- One half of a joint between a drone's leg and the level rail that ties left and right legs together. A mirrored half closes it.
- Datum: the point where both axes cross; x points outboard, z up, and y is square to both tubes, toward this half.
- Leg: 20 mm tube, leaning 18° inboard as it rises. It is already in its skid joint, whose top is 16.9 mm down the leg; brackets and the body's joint are later fixed to it further up. It has a fore-and-aft 3.4 mm hole 16 mm up the leg.
- Rail: 18 mm tube toward −x, its end at x = −16, with a fore-and-aft 3.4 mm hole at x = −26. It is pushed in after the halves are on the leg.
- Bolts: M3 × 35 through the tubes; the nuts need 4 mm.
- Load: about 110 N along the rail in a hard landing.
- Mud, water, chemicals.
- 1,600 a year.

A closed tee could only be threaded onto the leg from an end, so replacing a broken one would mean stripping the leg. Splitting the tee along the plane of both tubes avoids that. It also helps the mould: both channels and all the bolt holes then lie open to the pull, and no slides are needed.

The channels have the tubes' own radii, but the shell stops 0.3 mm short of the middle plane. The bolts can therefore draw it tight on the tubes before the halves touch. Walls are 3 mm, and 4 mm at the rail's mouth.

Two bolts pass through the tubes, so the 110 N does not rely on friction. Their seats stand 14.5 mm from the middle plane; 29 mm of joint and 4 mm of nut suit a 35 mm bolt. The rail's channel runs on to x = −54 for a long grip, and a third hole above the rail, at x = −49, takes a short screw that closes this mouth once the rail is in.

PA6-GF30 is stiff enough for the clamping and does not corrode.

CAD program (CadQuery, mm):

```python
"""Rail tee front. One of two shells that three bolts draw round leg and rail. Its origin lies where their axes cross."""

from math import cos, radians, sin
import cadquery as cq

M3_FREE = 3.4
SKID_D = 18
FOAM_D = 28
SKID_Z = FOAM_D / 2
LEG_D = 20
LEG_LEAN = 18
TEE_D = 26
TEE_BARREL = 24
TEE_TOP = 42
RAIL_Z, RAIL_STOP, RAIL_MOUTH, RAIL_BOLT, RAIL_TEE_TOP, RAIL_TEE_BOLT = 70, 16, 54, 26, 24, 16
PINCH_AT, PINCH_HALF, TEE_GAP = (-49, 15.5), 5.5, 0.6
BOSS_HALF = 14.5
LEAN_SIN, LEAN_COS = sin(radians(LEG_LEAN)), cos(radians(LEG_LEAN))
RAIL_AT = (RAIL_Z - SKID_Z) / LEAN_COS


def turned_along_x(points):
    """An outline of (x, radius), revolved about x."""
    return cq.Workplane("XY").polyline(points).close().revolve(360, (0, 0, 0), (1, 0, 0))


def along_leg(body):
    """Leans a body that stands on z over to the leg's axis."""
    return body.rotate((0, 0, 0), (0, 1, 0), -LEG_LEAN)


# (z, x) of each bolt
RAIL_TEE_HOLES = [
    (0, -RAIL_BOLT),
    (RAIL_TEE_BOLT * LEAN_COS, -RAIL_TEE_BOLT * LEAN_SIN),
    (PINCH_AT[1], PINCH_AT[0]),
]

low, r, lean = TEE_TOP - RAIL_AT, TEE_D / 2, 0.2

# Leg sleeve, its ends drafted away from the parting face
leg_sides = (
    cq.Workplane("YZ")
    .polyline([(0, low), (2 * r, low + 2 * lean), (2 * r, RAIL_TEE_TOP - 2 * lean), (0, RAIL_TEE_TOP)])
    .close()
    .extrude(TEE_D, both=True)
)
leg = along_leg(
    cq.Workplane("XY", origin=(0, 0, low)).circle(r).extrude(RAIL_TEE_TOP - low).intersect(leg_sides)
)

# Rail sleeve, its mouth drafted likewise
rail_sides = (
    cq.Workplane("XY")
    .polyline([(-RAIL_MOUTH, 0), (2 * lean - RAIL_MOUTH, 2 * r), (r, 2 * r), (r, 0)])
    .close()
    .extrude(TEE_D, both=True)
)
rail = turned_along_x(
    [
        (0, 0),
        (0, TEE_BARREL / 2),
        (11 - RAIL_MOUTH, TEE_BARREL / 2),
        (10 - RAIL_MOUTH, r),
        (-RAIL_MOUTH, r),
        (-RAIL_MOUTH, 0),
    ]
).intersect(rail_sides)

# Bolt bosses
bosses = (
    cq.Workplane("ZX", origin=(0, 8, 0))
    .pushPoints(RAIL_TEE_HOLES[:2])
    .circle(8.4 / 2)
    .extrude(BOSS_HALF - 8, taper=2)
)
pinch = cq.Workplane("ZX").pushPoints(RAIL_TEE_HOLES[2:]).circle(9 / 2).extrude(PINCH_HALF, taper=2)

# Gap between the shells, bores and bolt holes
gap = cq.Workplane("XZ", origin=(0, TEE_GAP / 2, 0)).rect(200, 200).extrude(20)
leg_bore = along_leg(cq.Workplane("XY").circle(LEG_D / 2).extrude(40, both=True))
rail_bore = turned_along_x(
    [
        (-RAIL_MOUTH - 1, 0),
        (-RAIL_MOUTH - 1, SKID_D / 2),
        (-RAIL_STOP, SKID_D / 2),
        (0.4 - RAIL_STOP, SKID_D / 2 - 0.6),
        (0, SKID_D / 2 - 0.6),
        (0, 0),
    ]
)
bolt_holes = cq.Workplane("ZX").pushPoints(RAIL_TEE_HOLES).circle(M3_FREE / 2).extrude(40, both=True)

result = (
    leg.union(rail)
    .union(bosses)
    .union(pinch)
    .cut(gap)
    .cut(leg_bore)
    .cut(rail_bore)
    .cut(bolt_holes)
)
```
